Twin ultrasonic sensors look out through the skin of a hospital robot's base, and each pair of holes needs a neat surround that also centres the sensor. The holes are 17 mm in diameter and 21 mm apart on a level line, in a 3.2 mm plastic wall that curves to a radius of 231 mm and leans inward by 2.5° as it rises; the sensor's two 14 mm transducers have the same spacing, and its case must stop 7 mm behind the outer skin. It is wiped daily with disinfectant and brushed by trolleys and feet; plan for 360 a year.

One piece can cover the hole edges, centre the transducers and set the sensor's depth. I print it in PA12 powder and paint it; the curved back would need a shaped mould otherwise.

The visible part is a 46 × 23 mm oval, 1.3 mm thick, that follows the wall with 0.1 mm left for glue. A flat plate would gape by 23²/(2 × 231) = 1.1 mm at its ends and hold dirt.

The oval alone gets narrow beside the holes, so it is joined with a slot shape 20 mm high, which keeps at least 1.5 mm of cover round each hole.

Two sleeves of 16.7 mm outside and 14.3 mm inside pass through the wall. They have 0.15 mm of play all round, on the hole and on the transducer. They end 7 mm under the skin, and the sensor's case stops against them.

The part in CadQuery (millimetres):

```python
"""Low sonar bezel."""

import math
import cadquery as cq

SIDES = (-1, 1)
GLUE = 0.1  # bond line
BELL_LINE = [(235.5, 35), (227.5, 215)]  # radius and height of its corners
LOW_SONAR_Z = 135
SONAR_W, SONAR_H, SONAR_PITCH, SONAR_D, SONAR_HOLE = 46, 23, 21, 14, 17
SONAR_DEPTH = 7

(r0, z0), (r1, z1) = BELL_LINE
lean = math.atan2(r0 - r1, z1 - z0)


def bell_body(depth=0.0):
    """The bell's straight stretch, its skin moved inward by depth, seen from the sonar's place on the bell."""
    shift = depth / math.cos(lean)
    r = r0 - (LOW_SONAR_Z - z0) * math.tan(lean)
    return (
        cq.Workplane("XZ")
        .polyline([(0, z0), (r0 - shift, z0), (r1 - shift, z1), (0, z1)])
        .close()
        .revolve(360, (0, 0, 0), (0, 1, 0))
        .translate((0, r, -LOW_SONAR_Z))
        .rotate((0, 0, 0), (1, 0, 0), math.degrees(lean) - 90)
    )


centres = [(s * SONAR_PITCH / 2, 0) for s in SIDES]

slot = (
    cq.Workplane("XY")
    .slot2D(SONAR_PITCH + SONAR_HOLE + 3, SONAR_HOLE + 3)
    .extrude(5, both=True)
)
sleeves = (
    cq.Workplane("XY", origin=(0, 0, 0.25))
    .pushPoints(centres)
    .circle(SONAR_HOLE / 2 - 0.15)
    .extrude(-(SONAR_DEPTH + 0.25))
)

bezel = (
    cq.Workplane("XY")
    .ellipse(SONAR_W / 2, SONAR_H / 2)
    .extrude(5, both=True)
    .union(slot)
    .intersect(bell_body(-1.4))
    .cut(bell_body(-GLUE))
    .union(sleeves)
    .pushPoints(centres)
    .circle(SONAR_D / 2 + 0.15)
    .cutThruAll()
)

result = bezel
```
